At the bottom of a batter pump, one part has to be outlet and one-way valve together.

- It fits by hand into a 34 mm hole in a 1 mm steel floor, from below, and comes out daily for washing.
- Datum is the floor's underside. Above the floor, a spring of 43.4 mm inside diameter stands round the hole, and inside it the plunger comes down to 16.7 mm.
- The grill plate, at 200 °C, is 38 mm below. Stay 25 mm clear of it.
- Stay shut under a full can, 2 kPa at most.
- Open for the pump, at about 12 kPa, and pass 50 ml of 3 Pa·s batter in little over a second.
- Shut again on the return stroke and let no air in, at up to 11 kPa of suction.
- 3,000 a year, safe with food.

One piece of silicone can be seal, hinge and valve, with nothing to lose in the sink. It is compression moulded, then slit crosswise into four petals.

It holds like a grommet. The groove is 34.6 mm across and 0.7 mm wide, so the 34 mm hole in the 1 mm floor squeezes it both ways. The 40 mm bead above fits inside the spring and is soft enough to strip from the mould and push through the hole.

The petals hinge on a web 1.1 mm thick. Above, their centre is a dome 1.8 mm high, which the batter's weight wedges shut. Below, it is a 7 mm point, which suction wedges shut. I estimate opening at 3.5 kPa; that and the flow are to be tested.

Open, the petals reach about 16 mm below the floor. With the floor 38 mm above the plate they dip to about 22 mm, which misses the 25 mm during the shot by about 3 mm. The point is needed against suction, so I keep it and ask the designer of the can's legs to make them 4 mm taller. That would put the floor 42 mm above the plate: the open petals would stay about 26 mm clear, and the shut point 32.5 mm. Until the can has those legs the miss stands, so they must be settled before this is made.

CAD program (CadQuery, mm):

```python
"""Diffuser. A grommet whose centre, domed above and pointed below, is slit crosswise into four petals that hinge on a thin web."""

import math
import cadquery as cq

CAN_WALL, OUTLET_D = 1, 34
DIFFUSER_D, DIFFUSER_RIM, DIFFUSER_BEAD_D, DIFFUSER_BEAD = 46, 2.5, 40, 2.5
DIFFUSER_GRIP, BEAD_SQUEEZE = 0.6, 0.3  # these seal the groove
THROAT_D, WEB, DOME_H, SLIT_L = 28, 1.1, 1.8, 27  # the dome wedges the petals shut under the batter, up to 0.035 bar
CONE_D, CONE_H, POINT_D = 22, 7, 3  # the point wedges them shut against the suction of the return
SLIT_W = 0.02  # a knife cut, which has no width
RIM_FILLET = 1.5
slit = True

groove, top, throat, tip = (OUTLET_D + DIFFUSER_GRIP) / 2, CAN_WALL + DIFFUSER_BEAD, THROAT_D / 2, -DIFFUSER_RIM - CONE_H
web, ledge = WEB - DIFFUSER_RIM, CAN_WALL - BEAD_SQUEEZE
dome_r = (throat**2 + DOME_H**2) / (2 * DOME_H)
dome_a = math.atan2(DOME_H, throat)  # half the angle from the crown to the throat
dome_mid = (dome_r * math.sin(dome_a), web + DOME_H - dome_r * (1 - math.cos(dome_a)))

diffuser = (
    cq.Workplane("XZ")
    .moveTo(0, tip)
    .lineTo(POINT_D / 2, tip)
    .lineTo(CONE_D / 2, -DIFFUSER_RIM)
    .lineTo(DIFFUSER_D / 2 - RIM_FILLET, -DIFFUSER_RIM)
    .tangentArcPoint((DIFFUSER_D / 2, -DIFFUSER_RIM + RIM_FILLET), relative=False)
    .lineTo(DIFFUSER_D / 2, 0)
    .lineTo(groove, 0)
    .lineTo(groove, ledge)
    .lineTo(DIFFUSER_BEAD_D / 2, ledge)
    .lineTo(DIFFUSER_BEAD_D / 2, CAN_WALL + 1)
    .lineTo(groove, top)
    .lineTo(throat + 0.5, top)
    .lineTo(throat, web)
    .threePointArc(dome_mid, (0, web + DOME_H))
    .close()
    .revolve(360, (0, 0), (0, 1))
)
if slit:
    diffuser = (
        diffuser
        .cut(cq.Workplane("XY").box(SLIT_L, SLIT_W, -2 * tip))
        .cut(cq.Workplane("XY").box(SLIT_W, SLIT_L, -2 * tip))
    )

result = diffuser
```
